An outside converter plugs into a vacuum pump here. The pins belong to a glass-sealed feedthrough; this part surrounds them, guides the plug and keeps the feedthrough in its seat. Heights are from the base's flat.

- Feedthrough: 28 mm flange, flush with the flat. Six 1.5 mm pins on a 14 mm circle stand 15 high; a 5 mm earth post in the middle stands 18 high. A 2.3 mm hole through the 4 mm thick flange lies 12 mm off centre.
- Plug: round, for a 32 mm mouth, with a keyway on the side of that hole. It must fit one way only.
- Base: two M4 threads at opposite corners of a 30 mm square; screws M4 × 30, with 9 mm of thread depth.
- A 100 N tug on the cable pulls the feedthrough outward.
- 47 V, 3.5 A; ambient to 55 °C. Pins and post must be guarded against knocks.
- 1,000 a year.

Insulation, a key and a deep mouth in one piece call for a moulding. Flame-retardant PBT with 30% glass stays stiff when warm. The mould opens along the plug's axis, and the walls have draft for that.

The body is 38 mm square and 23.5 high, with a 32 mm mouth. Sides and floor are about 3 mm thick, so it shrinks evenly. The two corners without screws are cored from behind for the same reason. The pins end 8.5 mm and the post 5.5 mm below the rim, which takes the knocks.

The floor lies over the feedthrough's flange and holds it in. The stiff flange bears near its edge, 1.8 mm inside the wall, so a 100 N tug puts under 2 MPa into the floor.

A 2 mm rib in the mouth keys the plug. Behind it a peg, 2 mm at its root and 2.5 long, enters the hole in the feedthrough's flange. Pins, socket and plug can therefore line up in only one way. The M4 × 30 screws leave 6.5 mm in the base.

CAD program (CadQuery, mm):

```python
"""Socket."""

import cadquery as cq

SOCKET_W, SOCKET_H, SOCKET_CORNER, SOCKET_DRAFT = 38, 23.5, 2, 0.5
SOCKET_MOUTH_D, SOCKET_SCREW = 32, 15
SOCKET_FLOOR, SOCKET_KEY = 3, 2
SOCKET_SCREWS = [(-SOCKET_SCREW, SOCKET_SCREW), (SOCKET_SCREW, -SOCKET_SCREW)]
PIN_CIRCLE = 14
PIN_D = 1.5
PIN_OUT = 15
POST_D = 5
PEG_R, PEG_D, PEG_H = 12, 2, 2.5  # the socket fits the feedthrough one way only, so that each contact of the keyed plug meets its own pin
CLEAR = {3: 3.4, 4: 4.5, 5: 5.5, 6: 6.6}


def cones(points, bottom_r, top_r, height, z=0):
    cone = cq.Solid.makeCone(bottom_r, top_r, height)
    return cq.Workplane("XY", origin=(0, 0, z)).pushPoints(points).eachpoint(lambda loc: cone.moved(loc))


outline = cq.Sketch().rect(SOCKET_W, SOCKET_W).vertices().fillet(SOCKET_CORNER)
mouth = cones([(0, 0)], SOCKET_MOUTH_D / 2 - 0.2, SOCKET_MOUTH_D / 2, SOCKET_H - SOCKET_FLOOR, SOCKET_FLOOR)
key = (  # a rib keys the plug
    cq.Workplane("XY", origin=(0, 0, SOCKET_FLOOR))
    .center(0, SOCKET_MOUTH_D / 2)
    .rect(SOCKET_KEY, 2 * SOCKET_KEY)
    .extrude(PIN_OUT, taper=SOCKET_DRAFT)
)

socket = (
    cq.Workplane("XY", origin=(0, 0, SOCKET_H))
    .workplane(invert=True)
    .placeSketch(outline)
    .extrude(SOCKET_H, taper=SOCKET_DRAFT)
    .cut(mouth)
    .union(key)
)
socket = socket.faces("<Z").workplane(origin=(0, 0, 0)).hole(POST_D + 0.4)
socket = (
    socket.faces("<Z")
    .workplane(origin=(0, 0, 0))
    .polarArray(PIN_CIRCLE / 2, 0, 360, 6)
    .hole(PIN_D + 0.4)
)
socket = socket.cut(cones(SOCKET_SCREWS, CLEAR[4] / 2 + 0.1, CLEAR[4] / 2 - 0.15, SOCKET_H))
# the other two corners are cored from behind
socket = socket.cut(cones([(x, x) for x, _ in SOCKET_SCREWS], 2.5, 2.2, SOCKET_H - SOCKET_FLOOR))
socket = socket.union(cones([(0, PEG_R)], PEG_D / 2 - 0.2, PEG_D / 2, PEG_H, -PEG_H))

result = socket
```
